This plate lies low in the case of a bench moisture analyzer and carries its weighing beam. Datum: the weighing axis, y rearward.
- Six plastic bosses support it at x ±62, y −60, 11 and 82, bored for 2.9 mm screws.
- The beam's foot stands on it from y 60 to 90, with M4 threads at y 70.5 and 79.5, a 3 mm dowel hole at y 64 and a dowel slot at y 86, 3.05 mm wide and 3.6 long along y. The beam must sit within 0.2 mm.
- At the axis, a screw head 7 across dips 1 mm below the plate's top, and 0.6 more under load.
- An M4 stop screw at y 12 takes 10 N.
- The beam's cover needs M3 threads at x ±34, y 37; an M4 earth stud stands at x 48, y 64.
- Room: 143 mm wide, y −74 to 96.
- Ballast: feet stand at y −91 and 133. The plate alone must put 8 N on the front ones, and weigh 2.5 kg at most.
- 3,000 a year.

Ballast decides the material. A steel plate of 140 × 162 × 12 mm fills most of the room and weighs 2.1 kg. Its middle lies 122 mm ahead of the rear foot, so it puts 2.1 × 9.81 × 122 / 224 = 11 N on the front feet. Aluminium of the same size would give 4 N.

The 12 mm also gives the pressed dowels a long seat and the M4 stop three diameters of thread.

I have the outline laser-cut, with 5 mm corners. The holes are drilled in a jig, since a laser can't cut a clean 3 mm hole through 12 mm of steel, and the dowel holes are reamed because they place the beam. The boss screws get 3.4 mm holes and the beam screws 4.5. A 12 mm hole at the axis leaves the moving screw head 2.5 mm all round. The plate is zinc-plated with the dowel holes plugged, so that they keep their fit.

The part in FreeCAD (millimetres):

```python
"""Cell plate. The weighing axis stands at x = 0, y = 172 (PAN_Y); z = 0 is the plate's underside."""

import FreeCAD as App
import Part
from FreeCAD import Vector

CLEAR_D = 3.4
PAN_Y = 172
PLATE = (140, 162)
PLATE_Y = 183
PLATE_T = 12
PLATE_R = 5
PLATE_SCREWS = [(x, PLATE_Y + y) for y in (-71, 0, 71) for x in (-62, 62)]
BEAM_SCREWS = (70.5, 79.5)
STOP_Y = 12
DOWELS = (64, 86)
DOWEL_D = 3
GUARD_Y = 209
GUARD_SCREW = 34
PLATE_EARTH = (48, 236)
M4_CLEAR = 4.5
PLATE_TAPS = [(0, PAN_Y + STOP_Y, 4), (*PLATE_EARTH, 4), (-GUARD_SCREW, GUARD_Y, 3), (GUARD_SCREW, GUARD_Y, 3)]
PLATE_HOLES = [(x, y, CLEAR_D) for x, y in PLATE_SCREWS] + [(0, PAN_Y + y, M4_CLEAR) for y in BEAM_SCREWS] + [(0, PAN_Y, 12)]
PLATE_DOWELS = [(0, PAN_Y + y, DOWEL_D) for y in DOWELS]

width, depth = PLATE
plate = Part.makeBox(width, depth, PLATE_T, Vector(-width / 2, PLATE_Y - depth / 2, 0))
plate = plate.makeFillet(PLATE_R, [e for e in plate.Edges if e.BoundBox.ZLength > PLATE_T / 2])

holes = [
    Part.makeCylinder(d / 2, PLATE_T + 2, Vector(x, y, -1))
    for x, y, d in PLATE_TAPS + PLATE_HOLES + PLATE_DOWELS
]

result = plate.cut(holes)
Part.show(result)
```
